- Forms the floor of the connector box behind a robot's base, and grips nine lines where they enter the casting.
- Datum: its centre, on an upright milled face. The face has M6 threads at ±113 mm sideways and ±60 mm in height, and an M8 earth thread 60 mm to one side and 70 up.
- Behind it the casting has an opening of about 154 x 144 mm, centred 15 mm below the datum.
- A 200 x 180 mm cover with end flanges sits in front on a gasket, 252 x 186 mm. Three sockets in the cover lie 40 mm below the datum, 50 mm apart, for data, bus and air.
- Lines: one group of 13 + 11 + 11 + 11 mm, two cables of 13, two of 8, an air hose of 13.
- The lines twist farther up, and pull on their grips with about 10 Nm in all.
- Dust and spray; 400 a year.

A flat laser-cut plate does this job: all its features are holes. It measures 252 x 186 mm, the size of the gasket, so the seal is backed all round.

Bought cable glands both seal and grip. The group of four shares one M40 gland; the other five lines have an M20 each. Their holes are 40.5 and 20.5 mm. All six lie within the casting's opening, as the gland bodies stand on that side. The data, bus and air glands sit straight behind their sockets, so those lines need no bend in the box.

The M20 gland sets the thickness. Its thread is 12 mm long and its nut takes 5, so 7 mm is the limit. I use 6 mm of S355, which stays flat under the gasket and hardly notices 10 Nm.

A 9 mm hole lets the earth screw reach the casting. Paint is masked there.

The model, in OpenSCAD:

```openscad
// Gland plate. The floor of the connector box.
//
// The origin is the brief's datum, and the plate rises from the casting's face toward +Z. Seen from the cover, X points left and Y down.

$fn = 96;
eps = 0.01;

CLEARANCE_M6 = 6.6;
CLEARANCE_M8 = 9;

CONNECTOR_BOX = [200, 180];
CONNECTOR_BOX_HOLES = corners(CONNECTOR_BOX[0] / 2 + 13, 60);
BOX_FLANGE = 26;
PLATE = 6;
TRUNK_GLANDS = [40, 20, 20, 20, 20, 20];  // threads, for the motor cables of A3 to A6, of A1 and of A2; data, bus and air
PANEL_SPOTS = [[-50, 40], [0, 40], [50, 40]];
TRUNK_ON_BASE = concat([[-36, -24], [10, -28], [44, -28]], PANEL_SPOTS);
EARTH_HOLE = [[60, -70]];

function corners(u, v) = [[u, v], [-u, v], [-u, -v], [u, -v]];

function gland_hole(thread) = thread + 0.5;

module pierce(points, d) {
    for (p = points)
        translate([p[0], p[1], -eps])
            cylinder(d = d, h = PLATE + 2 * eps);
}

module rounded(length, width, radius) {
    offset(r = radius)
        square([length - 2 * radius, width - 2 * radius], center = true);
}

module box_seat(box) {
    rounded(box[0] + 2 * BOX_FLANGE, box[1] + 6, 4);
}

difference() {
    linear_extrude(height = PLATE)
        box_seat(CONNECTOR_BOX);
    pierce(CONNECTOR_BOX_HOLES, CLEARANCE_M6);
    pierce(EARTH_HOLE, CLEARANCE_M8);
    for (i = [0 : len(TRUNK_GLANDS) - 1])
        pierce([TRUNK_ON_BASE[i]], gland_hole(TRUNK_GLANDS[i]));
}
```
